Carries the wrist joint of a left-hand measuring glove on its forearm cuff. Origin: wrist bend axis, mid-wrist; x to the fingers, y to the little finger, z to the back of the hand; mm.

- Cuff: flat seat at z −27.4, pilot holes for 2 mm screws at x −36, y ±7 and x −52, y ±3. Its front end is at x −24.
- Wrist: keep free |y| < 32 down to z −23, corners R20.
- Encoder block: flat face at y 36.4, M2.5 screws at (x −11.6, z 2.2) and (−9.4, 7.2).
- Plain pivot: a journal on the axis, seated at y −36.4, with one M2.5 screw.
- Moving yoke: swings outside |y| 39.8. At 55° of flexion it lands on the underside at x −19.9.
- An encoder passes through the floor: keep free |y| < 5.5 ahead of x −16.5. The round block under it, R5.5, passes too: at 55° of flexion it reaches back to x −19.1 at the underside, at y 0.
- Load: 10 N m on that stop, so 503 N at the landing and 252 N at each pivot.
- Sweat; 100 a year.

The two pivots must stay in line while the stop pushes between them, so I make the bracket one U with a tab into the cuff. The tab tapers from 29 to 11 mm wide round its four screws.

At the stop, each pivot's 252 N acts about 28 mm outboard of the tab. On the band, 13 mm wide and 3.42 thick, that is 252 × 28 / 25.3 = 280 MPa in plain bending. The notch that lets the encoder through cuts the floor right across the band, so the load goes round it through the tab's root and the stress there is higher, by estimate close to yield. That rules out a milder aluminium. I use 7075-T6 and put 5 mm radii in the notch and where the tab leaves the band. A proof load must confirm it.

The notch ends at x −19, where a sharp lower edge stands 0.1 mm in the way of the round block under the encoder, which strikes it just before the stop lands. So I put a 0.5 mm chamfer round the notch's lower edge: it leaves a gap of about 0.2 mm, and ends at x −19.5, short of the landing.

Milling from plate leaves the alloy at full hardness, which a tight bend would strain. The 3.42 mm wall also gives the M2.5 screws about seven threads.

The model, in build123d:

```python
"""Wrist bracket left."""

import math
from build123d import *

EYE_R = 4.5
LARGE_CLEAR = 2.2
HEAVY = 2.5
WRIST_W = 66
WRIST_H = 48
WRIST_CHEEK = 5.8
BEND_TILT = 24
BEND_SCREWS = [(-11.5, -2.75), (-11.5, 2.75)]
BRACKET_T, BRACKET_HALF, BRACKET_DEEP, BRACKET_R, BRACKET_X = 3.42, WRIST_W / 2, WRIST_H / 2, 19, (-18, -5)
BRACKET_TOP, BRACKET_TAB, BRACKET_SCREWS = 5.5, [(-18, 14.5), (-33, 11), (-55, 5.5)], [(x, s * y) for x, y in ((-36, 7), (-52, 3)) for s in (-1, 1)]
BRACKET_POST, BRACKET_NOTCH = (-15, 11), (-19, 12.4)  # the leg under the bend block; the notch lets the turn encoder by as the wrist flexes
BRACKET_FILLET = 5
BRACKET_CHAMFER = 0.5  # under the notch: lets the round block by, and ends short of the stop's landing
GIMBAL_Y = BRACKET_HALF + BRACKET_T + WRIST_CHEEK


def polar(r, angle):
    return Vector(r * math.cos(math.radians(angle)), r * math.sin(math.radians(angle)))


def span(x, y, z):
    """A block between two values on each axis."""
    return Solid.make_box(x[1] - x[0], y[1] - y[0], z[1] - z[0], Plane((x[0], y[0], z[0])))


def bend_base(s=-1):
    """The encoder of the wrist's bend lies on the little finger's side."""
    return Location((0, -s * GIMBAL_Y, 0), (s * 90, 0, -s * BEND_TILT))


def channel(half, deep, r, t, top):
    """The section of a U with walls of thickness t, inside half wide and deep below z = 0."""
    with BuildSketch(Plane.YZ) as section:
        for grow, mode in ((t, Mode.ADD), (0, Mode.SUBTRACT)):
            RectangleRounded(2 * (half + grow), 2 * (deep + grow), r + grow, mode=mode)
        with Locations((0, top)):
            Rectangle(4 * half, 2 * deep, align=(Align.CENTER, Align.MIN), mode=Mode.SUBTRACT)
    return section.sketch


def bracket_ear():
    """The leg that carries the plain wrist pin, in x and z."""
    with BuildSketch() as ear:
        Polygon((BRACKET_X[0], BRACKET_R - BRACKET_DEEP), (BRACKET_X[1], BRACKET_R - BRACKET_DEEP), polar(EYE_R, -80), polar(EYE_R, 80), (BRACKET_X[1], BRACKET_TOP), (BRACKET_X[0], BRACKET_TOP), align=None)
        Circle(EYE_R)
    return ear.sketch


def bracket_tab(play=0):
    with BuildSketch() as tab:
        Polygon(*[(x - play, s * (y + play)) for s in (1, -1) for x, y in BRACKET_TAB[::s]], align=None)
    return tab.sketch


def corners_at(sketch, *points):
    return [sketch.vertices().sort_by_distance(Vector(point))[0] for point in points]


def bracket_plan():
    """The band and its tab, seen from above."""
    x, y = BRACKET_TAB[0]
    with BuildSketch() as plan:
        with Locations((BRACKET_X[0], 0)):
            Rectangle(BRACKET_X[1] - BRACKET_X[0], 2 * GIMBAL_Y, align=(Align.MIN, Align.CENTER))
        add(bracket_tab())
        fillet(corners_at(plan, (x, y), (x, -y)), BRACKET_FILLET)
        RectangleRounded(-2 * BRACKET_NOTCH[0], BRACKET_NOTCH[1], BRACKET_FILLET, mode=Mode.SUBTRACT)
    return plan.sketch


with BuildPart() as part:
    extrude(channel(BRACKET_HALF, BRACKET_DEEP, BRACKET_R, BRACKET_T, BRACKET_TOP), amount=-BRACKET_TAB[-1][0], dir=(-1, 0, 0))
    extrude(bracket_plan(), amount=2 * BRACKET_DEEP, both=True, mode=Mode.INTERSECT)
    chamfer(part.edges().sort_by_distance(Vector(BRACKET_NOTCH[0], 0, -BRACKET_DEEP - BRACKET_T))[0], BRACKET_CHAMFER)  # from the rear edge it runs on round the notch
    extrude(Plane.XZ.offset(BRACKET_HALF) * bracket_ear(), amount=BRACKET_T, dir=(0, -1, 0))
    add(span((BRACKET_POST[0], BRACKET_X[1]), (BRACKET_HALF, BRACKET_HALF + BRACKET_T), (0, BRACKET_POST[1])))
    with Locations(*BRACKET_SCREWS):
        Hole(LARGE_CLEAR / 2)
    with Locations(*[bend_base() * Pos(x, y, -WRIST_CHEEK) for x, y in BEND_SCREWS], Location((0, -BRACKET_HALF, 0), (90, 0, 0))):
        Cylinder(HEAVY / 2, 3 * BRACKET_T, mode=Mode.SUBTRACT)

result = part.part
```
